Oil at 700 bar in a 44 mm honed bore drives this ram 26 mm forward, and it pushes a chisel with 106 kN. From the bore's floor, which has a 2 mm corner radius, the sizes are: a stop wall at 76 mm, 12 mm thick but 15 mm round the ram's 24 mm hole, whose rim toward the piston has a 0.5 mm chamfer; a fixed guide dog, 4 mm across, at 82 mm, which must keep the ram from turning; and the chisel's shoulder at 104 mm with the ram home. The chisel has a 13.75 mm shank, 14 mm long, with a flat centred 7 mm behind its shoulder for a set screw, and a return spring of 34 mm inside and 42 mm outside diameter works between piston and wall and must keep at least 30 mm of length. We need 2,000 a year.

The ram is 42CrMo4, turned, hardened and ground to 43.95 mm on the piston and 23.95 mm on the rod.

Its shoulder lies 50 mm from the rear face, so it meets the wall after exactly 26 mm. The 32 mm sleeve behind that shoulder fits inside the spring and lands on about 264 mm², or 400 MPa. The spring keeps 34 mm.

The piston is 16 mm long. Its 5.5 mm groove takes a 3 mm O-ring with a 1.5 mm back-up ring on the low-pressure side. A 2 mm chamfer clears the floor's radius.

The keyway is 4.3 mm wide and 32 mm long: the stroke plus 6 mm for the dog and the round ends. The socket is 15 mm deep, 1 mm more than the shank, so the chisel's shoulder takes the thrust on the rod's end, at about 450 MPa. An M5 set screw holds the shank.

CAD program (FreeCAD, mm):

```python
"""Ram."""

import FreeCAD as App
import Part
from FreeCAD import Vector

BREAK = 0.5
FIT = 0.05  # running clearance, taken off the shaft
YOKE_X = -90
YOKE_L = 50
YOKE_WALL = 12
YOKE_DEPTH = YOKE_L - YOKE_WALL
CYLINDER_X = -23
BORE = 44
FLOOR_AT = 29
FLOOR_R = 2
CYLINDER_L = CYLINDER_X - YOKE_X + YOKE_DEPTH
STROKE = 26
PISTON_L, SLEEVE_D, ROD_D, RAM_L = 16, 32, 24, 104
SLEEVE_END = CYLINDER_L - FLOOR_AT - STROKE
PISTON_GROOVE = (39, 5, 5.5)  # root diameter, start, width
KEYWAY_W, KEYWAY_DEPTH, KEYWAY_L = 4.3, 2.5, STROKE + 6
KEYWAY_AT = SLEEVE_END + STROKE / 2 + YOKE_WALL / 2
SOCKET_D = 14
SOCKET_L = 15
SET_AT = 7
SET_M = 5

piston, rod = BORE - FIT, ROD_D - FIT
root, start, width = PISTON_GROOVE

profile = [
    # piston, sleeve and rod
    (0, 0),
    (piston / 2 - FLOOR_R, 0),
    (piston / 2, FLOOR_R),
    (piston / 2, start),
    (root / 2, start),
    (root / 2, start + width),
    (piston / 2, start + width),
    (piston / 2, PISTON_L - BREAK),
    (piston / 2 - BREAK, PISTON_L),
    (SLEEVE_D / 2, PISTON_L),
    (SLEEVE_D / 2, SLEEVE_END - BREAK),
    (SLEEVE_D / 2 - BREAK, SLEEVE_END),
    (rod / 2, SLEEVE_END),
    # socket, with both rims of the rod's end broken
    (rod / 2, RAM_L - BREAK),
    (rod / 2 - BREAK, RAM_L),
    (SOCKET_D / 2 + BREAK, RAM_L),
    (SOCKET_D / 2, RAM_L - BREAK),
    (SOCKET_D / 2, RAM_L - SOCKET_L),
    (0, RAM_L - SOCKET_L),
    (0, 0),
]
outline = Part.makePolygon([Vector(r, 0, z) for r, z in profile])
ram = Part.Face(outline).revolve(Vector(0, 0, 0), Vector(0, 0, 1), 360)

y = ROD_D / 2 - KEYWAY_DEPTH
r = KEYWAY_W / 2
bottom = KEYWAY_AT - KEYWAY_L / 2
top = KEYWAY_AT + KEYWAY_L / 2
slot = Part.Wire([
    Part.LineSegment(Vector(r, y, bottom + r), Vector(r, y, top - r)).toShape(),
    Part.Arc(Vector(r, y, top - r), Vector(0, y, top), Vector(-r, y, top - r)).toShape(),
    Part.LineSegment(Vector(-r, y, top - r), Vector(-r, y, bottom + r)).toShape(),
    Part.Arc(Vector(-r, y, bottom + r), Vector(0, y, bottom), Vector(r, y, bottom + r)).toShape(),
])
keyway = Part.Face(slot).extrude(Vector(0, ROD_D, 0))

# set screw hole, through one wall into the socket
set_hole = Part.makeCylinder(SET_M / 2, ROD_D, Vector(0, 0, RAM_L - SET_AT), Vector(0, 1, 0))

result = ram.cut(keyway).cut(set_hole)
Part.show(result)
```
